- Job: let CO2 into the 262 L culture space of an incubator and mix it with the air there. There is no fan.
- It sits on the end of a steel tube, 6 mm outside and 4 mm inside, that stands 20 mm out of the chamber's back wall and points to the door.
- Gas: filtered CO2 at 1 bar above the room, switched by a valve. After a door opening, 5 % (13 L) must be restored well within 10 minutes.
- The chamber's vent is laid out for 15 L/min. More gas than that would raise the pressure on the glass door.
- The rim of the highest shelf passes 18 mm below the tube's axis.
- Surroundings: 37 °C and over 90 % humidity, 180 °C when sterilised, wiped by hand with 70 % ethanol.
- Quantity: 1,500 a year.

Without a fan, the gas itself has to stir the air. A 1 mm jet, 4 mm long, blows into a 5 mm bore. Just after the jet a 4 mm hole crosses the body, and the fast gas draws chamber air in through both its ends. The two mix along the last 18 mm of the bore.

The jet also sets the dose. At 1 bar the gas leaves at about the speed of sound, so 0.79 mm² x 260 m/s gives 12 L/min, and the 13 L take just over a minute. A 2 mm jet would pass four times as much, far more than the vent's 15 L/min.

The body is turned from 12 mm bar of 316, which bears moisture, ethanol and 180 °C, then cross-drilled and passivated. It is 36 mm long. A seat of 6.1 mm, 8 mm deep, centres it on the tube for welding. The front edge has a 1 mm chamfer, because a hand with a cloth passes it.

The part in FreeCAD (millimetres):

```python
"""Nozzle. A Venturi: the jet draws chamber air in by the cross hole"""

import FreeCAD as App
import Part
from FreeCAD import Vector

TUBE_D = 6
TUBE_IN = 8
NOZZLE, JET, MIXER = (12, 36), (1, 4), (5, 4)


def rod(d, start, end):
    return Part.makeCylinder(d / 2, end - start, Vector(0, 0, start))


body = rod(NOZZLE[0], 0, NOZZLE[1])
top = [e for e in body.Edges if e.CenterOfMass.z > NOZZLE[1] - 0.01]
body = body.makeChamfer(1, top)

body = body.cut(rod(TUBE_D + 0.1, 0, TUBE_IN))
body = body.cut(rod(JET[0], 0, NOZZLE[1]))
body = body.cut(rod(MIXER[0], TUBE_IN + JET[1], NOZZLE[1]))

cross_hole = Part.makeCylinder(
    MIXER[1] / 2,
    2 * NOZZLE[0],
    Vector(-NOZZLE[0], 0, TUBE_IN + JET[1] + MIXER[1]),
    Vector(1, 0, 0),
)
result = body.cut(cross_hole).removeSplitter()
Part.show(result)
```
